- A lever enters a sealed valve chamber through a rubber boot. This part clamps the boot's rim and limits the lever's swing to 9° up and down. 50,000 a year.
- Datum: the face of the chamber's round mouth; depths run inward.
- Mouth: 24.4 mm outside, 21.8 mm bore, floor at 3.2 mm.
- Boot rim: 22 mm outside, 1.5 mm thick radially, from 1.0 to 3.2 mm depth. It needs 15 to 20% of radial squeeze.
- Two lugs left and right on the chamber, 2.3 mm wide and 0.9 mm high, catch at 8 mm depth.
- Lever: round, 7 mm thick, pivoting at 29.2 mm depth. A curved shield on it sweeps at 33.9 mm from the pivot, in front of the part. The lever goes in from the front, and comes out again once its pivot pin is drawn.
- Overload: 50 N on the lever, 44.5 mm from the pivot.
- Removable by hand for cleaning.

I make it a cap with a ring inside. The ring is 19.3 mm across and leaves 1.25 mm between itself and the bore, so the 1.5 mm rim is squeezed by 17%. Because the squeeze is radial, it does not depend on the latches' play. The ring's tip is tapered to enter the rim.

The slot in the 1.5 mm front plate is the lever's stop. At its outer face, 30.7 mm from the pivot, the lever moves 30.7 × tan 9° = 4.9 mm each way. With its own thickness that makes a slot of 16.8 × 7.3 mm. The overload arrives as 50 × 44.5 / 30.7 = 72 N on the slot's end. A skirt round the mouth passes it on to the chamber.

Two loops snap over the side lugs, which also keeps the slot upright. The front corner stays inside the shield's sweep. The shield leaves the plate at most 33.9 - 30.7 = 3.2 mm to move forward, and the loops reach 10.25 mm deep, so the part cannot come off alone: the pivot pin is drawn first, and the unlatched part comes out with the lever. It is slipped over the lever's inner end before the boot. PP suits the springy loops. It is injection moulded, with two tongues to form the windows.

The model, in CadQuery:

```python
"""Boot retainer. The face of the chamber's mouth lies at y = -12.2; depths run toward +Y, and Z is up."""

from math import radians, tan
import cadquery as cq

DRAFT = 1
SHUT_OFF = 3  # the lean of faces along which a mould's halves shut on each other
PIVOT_Y = 17
VALVE_WALL = 1.5
CATCH = 8
CATCH_PLAY = 0.25
LATCH_W = 6
LATCH_T = 1.1
LUG_W = 2.3
WINDOW_L = CATCH + CATCH_PLAY
BOOT_Y = -9
BOOT_T = 1.5
BOOT_R = 10.9
RETAINER_Y, RETAINER_R = -12.2, 12.2
SWING = 9
HUB_R = 3.5


def latch_windows(radius, mouth):
    """The windows of two latches: they leave play past the lugs, and widen on through their yoke."""
    depth = WINDOW_L + VALVE_WALL
    spread = 2 * depth * tan(radians(SHUT_OFF))
    middle = radius - 0.1 + LATCH_T
    return (
        cq.Workplane("ZX", origin=(0, mouth - VALVE_WALL, 0))
        .pushPoints([(0, middle), (0, -middle)])
        .rect(LUG_W + 0.2 + spread, 2 * LATCH_T + spread)
        .extrude(depth, taper=SHUT_OFF)
    )


def latches(body, radius, mouth):
    """A yoke on that mouth, with two springy loops that snap over its lugs and are lifted off with a fingernail."""
    middle = radius + 0.1 + LATCH_T / 2
    yoke = (
        cq.Workplane("XZ", origin=(0, mouth, 0))
        .rect(2 * middle + LATCH_T, LATCH_W)
        .extrude(VALVE_WALL)
    )
    loops = (
        cq.Workplane("ZX", origin=(0, mouth, 0))
        .pushPoints([(0, middle), (0, -middle)])
        .rect(LATCH_W, LATCH_T)
        .extrude(WINDOW_L + 2, taper=DRAFT / 2)
    )
    return body.union(yoke).union(loops).cut(latch_windows(radius, mouth))


# A cap whose inner ring squeezes the boot's rim. Its slot guides the lever and stops it both ways; the latches key it
front, skirt, ring = RETAINER_Y - VALVE_WALL, RETAINER_R + 0.1, BOOT_R - BOOT_T + 0.25
reach = (PIVOT_Y - front) * tan(radians(SWING)) + HUB_R + 0.05
retainer = (
    cq.Workplane("XY")
    .moveTo(0, front)
    .lineTo(skirt + 0.9 - 0.8, front)
    .tangentArcPoint((0.8, 0.8))
    .lineTo(skirt + 0.9, RETAINER_Y + 2)
    .lineTo(skirt, RETAINER_Y + 2)
    .lineTo(skirt, RETAINER_Y)
    .lineTo(ring, RETAINER_Y)
    .lineTo(ring, BOOT_Y - 1.3)
    .lineTo(ring - 0.35, BOOT_Y - 0.7)
    .lineTo(ring - 1, BOOT_Y - 0.7)
    .lineTo(ring - 1.1, RETAINER_Y)
    .lineTo(0, RETAINER_Y)
    .close()
    .revolve(360, (0, 0, 0), (0, 1, 0))
)
retainer = latches(retainer, RETAINER_R, RETAINER_Y)
slot = (
    cq.Workplane("XZ", origin=(0, RETAINER_Y, 0))
    .slot2D(2 * reach, 2 * HUB_R + 0.3, 90)
    .extrude(VALVE_WALL)
)

result = retainer.cut(slot)
```
